Inside a hollow robot arm, a cable bundle has to be clamped halfway between two joints, where no hand reaches. The first joint's axis is x = 0, and z = 0 is the level of two supports. One is a pad with M4 threads at x = 56, y = ±9, reached from above through an opening that ends at x = 70. The other is a boss at x = 322, y = 0, through which an M4 screw comes up from below. The clamp sits at x = 300, covers 26 mm along x and 62 mm across, and has M4 screws at y = ±24.

Clamp and carrier go in together, already closed on the bundle, through a 68 × 46 mouth in the arm's rear end. An M10 thread at x = 92, y = 0 must stay open. Expect pulls of 100 N upward. We need 1,000 a year.

Both supports lie at one level, so a flat strip of 2 mm DC01 is enough, laser cut. It is 281 mm long: the fitter holds it by the tail, pushes the clamp to the middle of the arm, and finds the two tail screws under the opening.

The tail is 30 mm wide. The head widens to 62 mm for the clamp and still passes the 68 mm mouth. Three 5.4 mm holes take clinch nuts, two for the clamp and one at x = 322, because the screw from below finds no hand to hold a nut.

That end screw is only 22 mm from the clamp and takes most of the pull. The moment at the clamp is 100 × 244 × 22 / 266 = 2,000 N mm, or 59 MPa across the nut holes. The highest stress is at x = 260, where the tail is still 30 mm wide: 100 × 22 × 204 / 266 = 1,690 N mm, or 84 MPa. DC01 yields at about 140 MPa or more, so the strip holds. A 14 mm hole at x = 92 keeps the M10 thread open.

CAD program (build123d, mm):

```python
"""Arm cable plate. Carries the one cable clamp in the middle of the first arm, so that each joint twists half the arm's run. It is pushed in by its tail."""

from dataclasses import dataclass
from build123d import *

ARM1 = 600
EDGE_BREAK = 0.4  # on cut edges that a hand meets
SHEET = 2
STOP1_R = 92
TIE_X = ARM1 / 2
TIE_BOLT_X = 56
TIE_BOSS_X = 322
TIE_TAIL_W = 30
PITCH = {3: 0.5, 4: 0.7, 5: 0.8, 6: 1, 8: 1.25, 10: 1.5}
CLEAR = {3: 3.4, 4: 4.5, 5: 5.5, 6: 6.6, 8: 9, 10: 11}
HEAD = {3: 5.5, 4: 7, 5: 8.5, 6: 10, 8: 13, 10: 16}
CLINCH = {3: (4.2, 6.3, 1.5), 4: (5.4, 7.9, 2)}  # self-clinching nuts: shank, body, height
CLAMP_Y = 24
SADDLE_T = 1.5
SADDLE_W = 26
DOWN = (Align.CENTER, Align.CENTER, Align.MAX)


@dataclass(frozen=True)
class Holes:
    """A pattern of holes. Each place lies in the mouth, with its z pointing out of the metal."""

    places: list
    d: float
    depth: float
    kind: str = "drill"  # or "tap", "ream"
    through: bool = True
    counterbore: tuple = ()
    broken: bool = False  # the mouth lies open to the hand

    @property
    def mouth(self):
        """The diameter to which a broken mouth is countersunk."""
        return (self.counterbore[0] if self.counterbore else self.d) + 2 * EDGE_BREAK

    @property
    def pilot(self):
        """Diameter and full depth of the drilled hole."""
        if self.kind == "tap":
            return round(self.d - PITCH[self.d] + 0.02, 1), self.depth + (0 if self.through else 1.6 * PITCH[self.d])
        if self.kind == "ream":
            return self.d - 0.2, self.depth + (0 if self.through else 1)
        return self.d, self.depth

    @property
    def seats(self):
        """Where the screws' heads bear."""
        return [p * Pos(0, 0, -self.counterbore[1]) for p in self.places] if self.counterbore else self.places


def clearance(places, size, depth, sunk=0, broken=False):
    return Holes(places, CLEAR[size], depth, counterbore=(HEAD[size] + 1, sunk) if sunk else (), broken=broken)


def clinched(places, size):
    """Holes in sheet for self-clinching nuts or standoffs."""
    return Holes(places, CLINCH[size][0], SHEET)


def cut_holes(*patterns):
    for holes in patterns:
        steps = {(holes.d, holes.depth), holes.pilot, holes.counterbore} - {()}
        with Locations(*holes.places):
            for d, depth in sorted(steps, reverse=True):
                Cylinder(d / 2, depth, align=DOWN, mode=Mode.SUBTRACT)
            if holes.broken:
                Cone(holes.mouth / 2 - 1, holes.mouth / 2, 1, align=DOWN, mode=Mode.SUBTRACT)


def on(frame, places):
    return [frame * p for p in places]


def lifted(places, dz):
    return [p * Pos(0, 0, dz) for p in places]


TIE_BOLTS = [Pos(TIE_BOLT_X, y) for y in (-9, 9)]


def flat(face, thickness, *patterns):
    with BuildPart() as plate:
        extrude(face, amount=thickness)
        cut_holes(*patterns)
    return plate.part


FIXING_Y = CLAMP_Y + 7
TIE = Pos(TIE_X, 0, SHEET) * Rot(0, 0, 90)  # the saddle on an arm cable plate
CLAMP_LEGS = [Pos(s * CLAMP_Y, 0, SADDLE_T) for s in (1, -1)]
TIE_NUTS, TIE_END_NUT = on(TIE, lifted(CLAMP_LEGS, -SADDLE_T)), Pos(TIE_BOSS_X, 0, SHEET)
TIE_HOLES = [clinched([*TIE_NUTS, TIE_END_NUT], 4)]

tail, neck, head = TIE_BOLT_X - 7, TIE_X - SADDLE_W / 2 - 2, TIE_BOSS_X + 8
with BuildSketch() as plan:
    half = [(tail, TIE_TAIL_W / 2), (neck - 25, TIE_TAIL_W / 2), (neck, FIXING_Y), (head, FIXING_Y)]
    Polygon(*[(x, -y) for x, y in half], *half[::-1], align=None)
    fillet(plan.vertices(), 4)

result = flat(plan.face(), SHEET, clearance(lifted(TIE_BOLTS, SHEET), 4, SHEET), Holes([Pos(STOP1_R, 0, SHEET)], 14, SHEET), *TIE_HOLES)
```
